- Role: the driven lever of a small robot arm's forearm. A rod pushes its rear end, and the gripper hangs on its front end.
- Datum: the elbow axis, x toward the gripper.
- Elbow, x 0: turns free on an M3 screw fixed in the upper arm.
- Wrist, x 80: turns free on an M3 screw fixed in the gripper.
- Drive rod, x -35: the rod has a 3.2 mm hole and turns on an M3 screw that this part holds.
- A cross brace ties this lever to its partner by a tab 5 mm long and 3 mm thick at x 49.5, its length along x.
- Between the upper arm on one side and the drive rod on the other there are 3.4 mm.
- Load: 0.18 N m at the elbow when the servo stalls, which is 5.1 N across the rear end and 2.3 N across the wrist.
- 2,000 a year, for classroom rental.

The 3.4 mm gap suits a flat 3 mm plate with 0.2 mm of play on each side. Laser-cut acrylic gives that without tooling, but only from sheet of the right thickness: cast sheet sold as 3 mm may be up to about 3.7 mm thick, and would jam. Order it at 3.1 mm at most, which leaves 0.15 mm on each side, and measure it before cutting.

The lever is a round-ended bar 8 mm wide, from the rod's pivot to the wrist. Bending is greatest at the elbow, where the hole also takes material away, so a boss of 6 mm radius surrounds it. Fillets of 4 mm lead from the boss into the bar. The highest stress lies where they end: about 167 N mm / 32 mm³ = 5 MPa, against some 70 MPa for acrylic.

Holes at elbow and wrist are 3.2 mm, free on their M3 screws. The one at the rear is 2.6 mm, so the screw cuts a thread and stays put while the rod turns on it.

The brace's slot is 5.2 x 3.2 mm on the bar's middle line, where bending stress is least. It leaves 2.4 mm above and below.

CAD program (CadQuery, mm):

```python
"""Left forearm lever."""

import cadquery as cq

RUN = 0.2
SHEET = 3
PILOT = 2.6
PIVOT_HOLE = 3.2
SLOT = SHEET + RUN
LINK = 80
CRANK = 35
ROD_WIDE = 8
BRACE_AT = 49.5
BRACE_TAB = 5


def bar(start, end, width):
    """A round-ended bar between two points on the x axis."""
    return (
        cq.Workplane("XY")
        .center((start + end) / 2, 0)
        .slot2D(end - start + width, width)
        .extrude(SHEET)
    )


def forearm(tail):
    """tail is the distance from the elbow back to the rod's pivot; with 0 the lever is plain, without the boss."""
    lever = bar(-tail, LINK, ROD_WIDE)
    if tail:
        lever = (
            lever.union(cq.Workplane("XY").circle(6).extrude(SHEET))
            .edges("|Z")
            .edges(cq.selectors.BoxSelector((-6, -6, -1), (6, 6, SHEET + 1)))
            .fillet(4)
        )
    return (
        lever.faces(">Z")
        .workplane(origin=(0, 0, 0))
        .pushPoints([(0, 0), (LINK, 0)])
        .hole(PIVOT_HOLE)
        .pushPoints([(BRACE_AT, 0)])
        .rect(BRACE_TAB + RUN, SLOT)
        .cutThruAll()
    )


result = (
    forearm(CRANK)
    .faces(">Z")
    .workplane(origin=(0, 0, 0))
    .pushPoints([(-CRANK, 0)])
    .hole(PILOT)
)
```
